Carry a small planet gear on one side of a rotating disc, with nothing to support the far end: that is this pin's task in a servo actuator.

The disc is 7 mm thick and has a 7 H6 hole, chamfered 0.3 mm at its mouth. From its face outward come a thrust washer 8 × 14 × 0.5 mm, the planet, 10 mm wide, and a second washer like the first. Allow 0.1 mm of end play on each side of the planet. Needles in a cage 10 mm long run directly on the pin at 8 mm diameter with about 0.006 mm of play. A fixed wall stands 13.5 mm from the disc's face.

The planet pushes with 0.91 kN at peak, at the middle of its width and in both directions. It turns on the pin at up to 1,320 rpm, in oil. The pin must also keep planet and washers from sliding off. Each actuator takes three, so plan for 1,200 a year.

There is no second support and little room at the end, so the pin has its own head. It is 13 mm across and 1.3 thick, and ends 12.5 mm from the disc: 1 mm clear of the wall. Planet, needles and washers go on first, then the pin is pressed in.

The journal is 11.2 mm long: the planet, two washers and the end play. It is ground to 7.994 mm.

The spigot is 7.024 mm thick and 6.8 long, so it stays inside the disc. Its step against the journal sets the depth. Bending is highest there: 0.91 kN × 5.6 mm = 5.1 Nm, or about 150 MPa in a 7 mm section. A sharp corner at this step would more than double the stress, and no grinding wheel leaves one. So the corner has a radius of 0.2 mm, which the chamfer of the disc's hole clears. The stress in it is about 2.2 × 150 = 330 MPa, against some 500 MPa that 16MnCr5 endures in reversed bending.

The needles want a hard surface over a tough core, so it is turned from 16MnCr5, case-hardened and ground on journal and spigot.

CAD program (build123d, mm):

```python
"""Input pin. The disc's face lies on z = 0; the spigot points up into the disc and the head is below."""

from build123d import *

PIN_PRESS = 0.024
EDGE = 0.3
IN_WIDTH = 10
NEEDLE_PLAY = 0.006  # off each planet's pin; pins and planets are matched in sets
END_PLAY = 0.1  # at each side of a planet
IN_NEEDLES = (8, 11, 10, 12)  # K 8 x 11 x 10
IN_WASHER = (8, 14, 0.5)
IN_PIN_D, IN_PIN_SPIGOT_L, IN_PIN_HEAD_D, IN_PIN_HEAD_T = 7, 6.8, 13, 1.3
IN_PIN_CORNER_R = 0.2  # between spigot and journal; the chamfer of the disc's hole clears it
IN_PIN_L = IN_WIDTH + 2 * (IN_WASHER[2] + END_PLAY)
IN_PIN_OUTSIDE = [(IN_PIN_HEAD_D, -IN_PIN_L - IN_PIN_HEAD_T, EDGE), (IN_PIN_HEAD_D, -IN_PIN_L), (IN_NEEDLES[0] - NEEDLE_PLAY, -IN_PIN_L), (IN_NEEDLES[0] - NEEDLE_PLAY, 0),
                  (IN_PIN_D + PIN_PRESS, 0), (IN_PIN_D + PIN_PRESS, IN_PIN_SPIGOT_L, 0.5)]


def chamfered(rows):
    """The corners (radius, height) of a closed turned outline, with its chamfers cut."""
    points = [Vector(row[0] / 2, row[1]) for row in rows]
    corners = []
    for k, row in enumerate(rows):
        sides = (points[k - 1], points[(k + 1) % len(rows)])
        corners += [points[k] + (side - points[k]).normalized() * row[2] for side in sides] if len(row) > 2 else [points[k]]
    return [(p.X, p.Y) for p in corners]


def solid_inside(outside):
    return [(0, outside[0][1]), (0, outside[-1][1])]


def half_section(outside, inside=None):
    """The sketch that a turned piece is revolved from."""
    with BuildSketch(Plane.XZ) as section:
        Polygon(*chamfered(outside + (inside or solid_inside(outside))[::-1]), align=None)
    return section.sketch


with BuildPart() as pin:
    revolve(half_section(IN_PIN_OUTSIDE), Axis.Z)
    fillet(pin.edges().filter_by(GeomType.CIRCLE).group_by(Axis.Z)[-3].sort_by(SortBy.RADIUS)[0], IN_PIN_CORNER_R)  # the spigot's foot, on z = 0

result = pin.part
```
